A motor's axle, 17 mm thick with two flats 14 mm apart, sits in an upright aluminium block. Please design the piece that presses on its lower flat and keeps the axle from turning.

Take the middle of that flat as datum. The flat is 9.6 mm wide and runs 25 mm through the block. Two M6 screws come from below, 16 mm each side of the middle, and pull with 5 kN each. The block leaves a notch 52 mm wide, and 24.5 mm high under the flat; piece and screw heads have to stay inside it. The notch's roof lies 0.5 mm above the flat, so that the piece bears on the axle alone. Motor and brake twist the axle with up to 12 N m, in both directions. It works indoors, near the floor, where mopping water can reach it. 4,000 a year.

To turn, the axle would have to lever the piece down over half the flat's width: 12 N m / 4.8 mm = 2,500 N. The screws give 10,000 N, so what counts is that the piece doesn't bend.

A plain steel bar does it. In the middle of the bar the moment is 5,000 × (16 - 2.4) = 68,000 N mm. A section 25 wide and 10 thick then carries 163 MPa, under the 235 at which this steel yields. With its screw heads the bar takes 16 of the 24.5 mm of height.

It is 50 mm long, 1 mm short of the notch at each end, so it can't swing round while the screws are tightened. The holes are 7 mm, wide enough for the bar to settle on the flat. Bright bar is sawn, drilled in a jig and ground round at the corners, with no milling, then zinc plated against the mop.

The part in build123d (millimetres):

```python
"""Axle clamp. The middle of the axle's flat is at (0, 0, 10); the axle runs along x, and the screw heads bear on z = 0."""

from build123d import *

WIDE = {3: 3.6, 4: 4.8, 5: 5.8, 6: 7}  # clearance holes by thread, ISO 273 coarse
CLAMP, CLAMP_SCREW_Y = (25, 50, 10), 16


def holes(d, points):
    """Cuts round holes in the open sketch."""
    with Locations(*[tuple(p)[:2] for p in points]):
        Circle(d / 2, mode=Mode.SUBTRACT)


with BuildPart() as clamp:
    with BuildSketch():
        RectangleRounded(*CLAMP[:2], 3)
        holes(WIDE[6], [(0, -CLAMP_SCREW_Y), (0, CLAMP_SCREW_Y)])
    extrude(amount=CLAMP[2])

result = clamp.part
```
